Specimens for a sputter coater, up to 40 mm across and 0.2 kg in all, lie on a small table that must lift out for cleaning and stay electrically insulated from the machine. It rests on the 16 mm top face of an insulator with a 6 mm bore down its middle; measured from that face, earthed metal lies 9.4 mm below at the foot of the bore and 1.4 mm below at the heads of the insulator's two screws, 13.5 mm either side of the axis, the target hangs 38 mm above and must be 35 mm from the specimens' seat, and an earthed plate with a 55 mm hole surrounds the table. The vacuum pump in the same cabinet shakes it slightly, plasma reaches it on every run, and 200 are needed a year.

The target's height fixes the floor at 3 mm above the insulator. I turn the table from 304 stainless bar in one piece with its peg; the steel stands plasma and repeated cleaning.

The disc is 50 mm across, which leaves 2.5 mm to the earthed plate all round. A rim 0.5 mm high surrounds a 48 mm floor and keeps specimens from creeping off as the pump shakes.

The peg is 5.9 mm in the 6 mm bore, loose enough to lift out with the fingers. At 6.5 mm long it guides well and still ends 2.9 mm above the earthed metal under the bore. The narrowest gap is the 1.4 mm between the disc's flat underside and the two screw heads; nothing touches, so the table stays insulated. A 0.7 mm chamfer helps it find the bore. No screw is needed, since the table's weight holds it down.

The model, in OpenSCAD:

```openscad
// Stage.

$fn = 180;

STAGE_D = 50;
STAGE_T = 3;
DISH_D = 48;
DISH_DEPTH = 0.5;
STAGE_ARRIS = 0.2;
STAGE_PEG_D = 6;
STAGE_PEG_L = 6.5;
PEG_CHAMFER = 0.7;
eps = 0.01;

// A stage's disc with its floor at that height; the low rim keeps specimens on it while the pump shakes.
module dished(floor) {
    r = STAGE_D / 2;
    h = floor + DISH_DEPTH;
    rotate_extrude()
        polygon([
            [0, 0],
            [r - STAGE_ARRIS, 0],
            [r, STAGE_ARRIS],
            [r, h - STAGE_ARRIS],
            [r - STAGE_ARRIS, h],
            [DISH_D / 2, h],
            [DISH_D / 2, floor],
            [0, floor]
        ]);
}

// lifts out of its insulator for cleaning
module peg() {
    r = STAGE_PEG_D / 2 - 0.05;
    translate([0, 0, -STAGE_PEG_L]) {
        cylinder(h = PEG_CHAMFER, r1 = r - PEG_CHAMFER, r2 = r);
        translate([0, 0, PEG_CHAMFER])
            cylinder(h = STAGE_PEG_L - PEG_CHAMFER + eps, r = r);
    }
}

union() {
    dished(STAGE_T);
    peg();
}
```
